A flat link rocks the pump board of a tiny bellows, and this pin joins the two. The board is maple, 3 mm thick, and the pin goes upright into its top edge, 1.3 mm from the board's front end; an air hole of 1.4 mm runs down the board 3.8 mm behind it. The link's eye is 0.6 mm thick with a bore of 1.55 mm, and its underside runs 0.6 mm above the edge. It turns a few degrees each way, 4.7 times a second, and pushes and pulls with 0.6 N at most. The link must not climb off. Twenty are needed a year, for dry rooms, and the joint in the wood is made once.

Wood is the weak side of this joint, so the pin has a slender shank and a wider journal. It is turned in one piece from free-cutting brass.

The shank is 0.95 mm across and 2.5 mm long, glued into a 1 mm hole. That leaves 1 mm of maple on either side and 0.8 mm toward the board's end. The journal is 1.5 mm, which gives the eye 0.05 mm of play, and its lower shoulder stands on the wood and sets the height.

The journal is 1.25 mm long: 0.6 up to the link, 0.6 through it and 0.05 of end play. A head 2.1 mm across and 0.4 mm thick keeps the link on. The load acts 0.9 mm above the board, so the shank's root sees 0.6 x 0.9 = 0.54 N mm, or about 6 MPa. The glue and the wood set the limit, not the brass.

The model, in CadQuery:

```python
"""Link pin."""

import cadquery as cq

SHAKE = 0.05  # end play
SEAM = 0.05  # room for solder or cement
SHOULDER_D = 1.5
SHOULDER_HEAD = 2.1
LINK_Z = 15.2
SHEET = 0.6
BOARD_Z = 3.4
BOARD_H = 11.2
LINK_PIN_D = 1

lead = 0.1  # both ends chamfered
head = LINK_Z + SHEET + SHAKE - BOARD_Z - BOARD_H

pin = (
    cq.Workplane("XY", origin=(0, 0, -2.5))
    .circle((LINK_PIN_D - SEAM) / 2)
    .extrude(2.5)
    .faces("<Z")
    .chamfer(lead)
    .faces(">Z")
    .workplane()
    .circle(SHOULDER_D / 2)
    .extrude(head)
    .faces(">Z")
    .workplane()
    .circle(SHOULDER_HEAD / 2)
    .extrude(0.4)
    .faces(">Z")
    .chamfer(lead)
)

result = pin
```
